We need a part that leads 2.381 mm balls back beside a steel carriage body, guides the inside of their turns and locates two end caps. Datum: centre of the body's top; x along the rail, z toward it. The rail is 12 wide, its top at z 5.

- Body: ends at x ±10.85. Room outside each leg: y ±9.7 to ±13.5, z 5.31 to 10. A hollow of 1.94 radius at y ±11.35, z 7.25 rounds its inner corner and bites into the leg.
- Balls: loaded at y ±6.45, returning at y ±11.35, z 7.25; they turn beyond the end faces.
- Caps: recesses 1.5 deep and 24.8 wide, at z 1.2 to 6.0 and 8.5 to 9.35; beyond them, holes of 1.74 diameter, 1.6 deep, at y ±10.9, z 3.4.
- Screws: M1.6 at y ±6.5, z 2.9, into threads countersunk to 1.8.

It sees grease, 60 °C and the balls' push. Yearly need: 200,000.

The balls need a track without steps, so passages and inner turn guides should be one piece. I mould it in PA6 round the finished body. It fills the hollow in each leg and is keyed there without any fastener.

Each passage is 2.54 mm wide at the middle and 2.68 mm at its mouths. That leaves the ball 0.16 to 0.30 mm of play and gives draft to two core pins that meet halfway. The wall to the steel is at least 0.6 mm. At each mouth a half-round guide with a hollow rim carries the track round the turn.

A cross plate 1.5 mm thick at each end joins the two sides and fits the cap's recess with 0.1 mm of play. Its 1.8 mm pins are 0.06 mm larger than the cap's holes, so they locate and grip. The screw holes are 2.2 mm, so that the mould shuts on flat steel round the 1.8 mm countersinks. The outer flanks have 1° of draft.

The model, in CadQuery:

```python
"""Return frame."""

from math import cos, radians, sin, sqrt, tan
import cadquery as cq

WIDTH, HEIGHT, LENGTH = 27, 10, 21.7
RAIL_TOP = 5
END = LENGTH / 2
BALL_Y = 6.45
BALL_Z = RAIL_TOP + 2.25  # level with the rail's grooves
TURN_R = 2.45
PASSAGE_D, WAIST_D = 2.68, 2.54  # return passage at its mouths and its middle
TURN_Y, RETURN_Y = BALL_Y + TURN_R, BALL_Y + 2 * TURN_R
TURN_FLOOR, TURN_ROOF = BALL_Z - PASSAGE_D / 2, BALL_Z + PASSAGE_D / 2
LEG_IN, LEG_OUT = 6.8, 9.7
FLOOR_Z = 4.5  # the channel floor, clear of the rail
EDGE, ROOT_R = 0.2, 0.5
PLATE_T, SIDE_CHAMFER, SIDE_DRAFT = 1.5, 0.4, 1
PLATE_W, PLATE_Z, PLATE_TOP = 24.6, 1.3, 9.25
WALL = 0.6  # between passage and steel
FLANGE_Z = TURN_FLOOR - WALL
PLATE_HOLE = 2.2  # wide enough for the mould to shut on the steel round each thread
PIN_Y, PIN_Z, PIN_D, PIN_L = 10.9, 3.4, 1.8, 1.5  # two pins locate and hold each cap
SCREW_Y = 6.5
SCREW_Z = 2.9

top = WIDTH / 2 - (HEIGHT - FLANGE_Z) * tan(radians(SIDE_DRAFT))
hollow_r = PASSAGE_D / 2 + WALL  # hollow in the steel that keys the return frame
hollow_top = BALL_Z + sqrt(hollow_r**2 - (RETURN_Y - LEG_OUT) ** 2)

# side with its return passage
side = (
    cq.Workplane("YZ")
    .moveTo(RETURN_Y, FLANGE_Z)
    .threePointArc((RETURN_Y - hollow_r, BALL_Z), (LEG_OUT, hollow_top))
    .lineTo(LEG_OUT, HEIGHT)
    .lineTo(top - SIDE_CHAMFER, HEIGHT)
    .lineTo(top + SIDE_CHAMFER * sin(radians(SIDE_DRAFT)), HEIGHT - SIDE_CHAMFER * cos(radians(SIDE_DRAFT)))
    .lineTo(WIDTH / 2, FLANGE_Z)
    .close()
    .extrude(END)
)
# it opens out for its core pin's draft
passage = cq.Solid.makeCone(
    WAIST_D / 2, PASSAGE_D / 2, END, cq.Vector(0, RETURN_Y, BALL_Z), cq.Vector(1, 0, 0)
)
side = side.cut(cq.Workplane(obj=passage))

# cross plate, and the roof of the turn
plate = (
    cq.Workplane("YZ", origin=(END, 0, 0))
    .moveTo(0, PLATE_Z)
    .lineTo(PLATE_W / 2 - ROOT_R, PLATE_Z)
    .tangentArcPoint((PLATE_W / 2, PLATE_Z + ROOT_R), relative=False)
    .lineTo(PLATE_W / 2, TURN_FLOOR)
    .lineTo(LEG_IN, TURN_FLOOR)
    .lineTo(LEG_IN, FLOOR_Z + ROOT_R)
    .tangentArcPoint((LEG_IN - ROOT_R, FLOOR_Z), relative=False)
    .lineTo(0, FLOOR_Z)
    .close()
    .moveTo(SCREW_Y, SCREW_Z)
    .circle(PLATE_HOLE / 2)
    .extrude(PLATE_T)
)
roof = (
    cq.Workplane("YZ", origin=(END, 0, 0))
    .moveTo(LEG_IN, TURN_ROOF)
    .rect(PLATE_W / 2 - LEG_IN, PLATE_TOP - TURN_ROOF, centered=False)
    .extrude(PLATE_T)
)

# pin for the cap
pin = (
    cq.Workplane("YZ", origin=(END + PLATE_T, 0, 0))
    .moveTo(PIN_Y, PIN_Z)
    .circle(PIN_D / 2)
    .extrude(PIN_L)
    .faces(">X")
    .edges()
    .chamfer(EDGE)
)

# inner turn guide
guide_y = TURN_Y + PLATE_T
guide_h = sqrt((PASSAGE_D / 2) ** 2 - (RETURN_Y - guide_y) ** 2)
guide = (
    cq.Workplane("YZ", origin=(END, 0, 0))
    .moveTo(TURN_Y, TURN_FLOOR)
    .lineTo(guide_y, TURN_FLOOR)
    .lineTo(guide_y, BALL_Z - guide_h)
    .threePointArc((RETURN_Y - PASSAGE_D / 2, BALL_Z), (guide_y, BALL_Z + guide_h))
    .lineTo(guide_y, TURN_ROOF)
    .lineTo(TURN_Y, TURN_ROOF)
    .close()
    .revolve(180, (TURN_Y, 0), (TURN_Y, -1))
)

frame = side.union(plate).union(roof).union(pin).union(guide)
frame = frame.mirror("XZ", (0, 0, 0), union=True)
frame = frame.mirror("YZ", (0, 0, 0), union=True)

result = frame
```
